Mounted on the finger shaft of a prosthetic hand, this gear takes its drive from a 16-tooth pinion: module 0.6, helix 15 degrees left-hand, shift +0.2, centres 18.0 mm, ratio 42:16. The shaft's end is 4.516 mm in diameter. A 6 mm ball bearing sits below, its face level with the frame, and the gear must pass the shaft's thrust of up to 260 N to the inner ring. The pinion's teeth run from 2.5 to 6.7 mm above that face. Torque reaches 1.84 N m in both directions. Low mass matters; 300 a year.

The gear has 42 right-hand teeth, 4 mm wide, with a shift of -0.2 to suit the pinion, and is 27 mm across. Below it a hub 7.5 mm in diameter and 2.6 mm long reaches down to the bearing's inner ring and hands over the thrust.

The shaft is too thin for a key, so the gear is pressed on. The bore is ground to 4.5 mm; 0.016 mm of interference gives about 239 MPa at the hub, and over 6.6 mm of length, at a friction of 0.1, that holds 5 N m against 1.84. Six holes of 5.8 mm lighten the web and leave 1.9 mm under the tooth roots. It is 16MnCr5, turned, drilled, hobbed and case-hardened.

The model, in CadQuery:

```python
"""Drive gear. Its axis is Y, which points up; the bearing's face lies at y = 3.2."""

import math
import cadquery as cq

MODULE, TEETH, SHIFT, HELIX, TIP, BACKLASH = 0.6, 42, -0.2, 15, 27, 0.05
GEAR_Y = (5.8, 9.8)
bore, start, mouth = 4.5, 3.2, 0.2
hub = 7.5

pitch_radius = MODULE * TEETH / 2 / math.cos(math.radians(HELIX))
root_radius = pitch_radius + MODULE * (SHIFT - 1.25)

# The base radius, and half the angle that a tooth takes up there.
pressure = math.radians(20)
slant = math.atan(math.tan(pressure) / math.cos(math.radians(HELIX)))
base = pitch_radius * math.cos(slant)
half = (math.pi / 2 + 2 * SHIFT * math.tan(pressure)) / TEETH - BACKLASH / (2 * pitch_radius) + math.tan(slant) - slant

# Radians that the teeth turn through in a millimetre.
twist_rate = math.tan(math.radians(HELIX)) / pitch_radius
width = GEAR_Y[1] - GEAR_Y[0]
twist = width * twist_rate


def spot(radius, angle):
    return (radius * math.cos(angle), radius * math.sin(angle))


def toothed():
    """The outline of the gear's teeth, turned back so that a tooth is on +X halfway along."""
    step, tip = 2 * math.pi / TEETH, TIP / 2
    # The root lies below the base circle, where the involute flanks begin.
    last = math.sqrt((tip / base) ** 2 - 1)
    line = [(base * math.hypot(1, roll), half - roll + math.atan(roll)) for roll in (last * k / 4 for k in range(5))]
    foot = line[0][1]

    plane = cq.Plane(origin=(0, GEAR_Y[0], 0), xDir=(1, 0, 0), normal=(0, 1, 0))
    outline = cq.Workplane(plane).moveTo(*spot(base, -twist / 2 - foot))
    for k in range(TEETH):
        middle = k * step - twist / 2
        rising = [spot(r, middle - a) for r, a in line]
        falling = [spot(r, middle + a) for r, a in reversed(line)]
        outline = (
            outline.spline(rising[1:], includeCurrent=True)
            .threePointArc(spot(tip, middle), falling[0])
            .spline(falling[1:], includeCurrent=True)
            .lineTo(*spot(root_radius, middle + foot))
            .threePointArc(spot(root_radius, middle + step / 2), spot(root_radius, middle + step - foot))
            .lineTo(*spot(base, middle + step - foot))
        )
    return outline.close()


teeth = toothed().twistExtrude(width, math.degrees(twist))
boss = cq.Workplane("XZ", origin=(0, start, 0)).circle(hub / 2).extrude(start - GEAR_Y[0])

gear = (
    teeth.union(boss)
    .copyWorkplane(cq.Workplane("XZ", origin=(0, start, 0)))
    .cskHole(bore, bore + 2 * mouth, 90)
    .copyWorkplane(cq.Workplane("XZ", origin=(0, GEAR_Y[0], 0)))
    .polarArray(7.4, 0, 360, 6)
    .hole(5.8)
)

result = gear
```
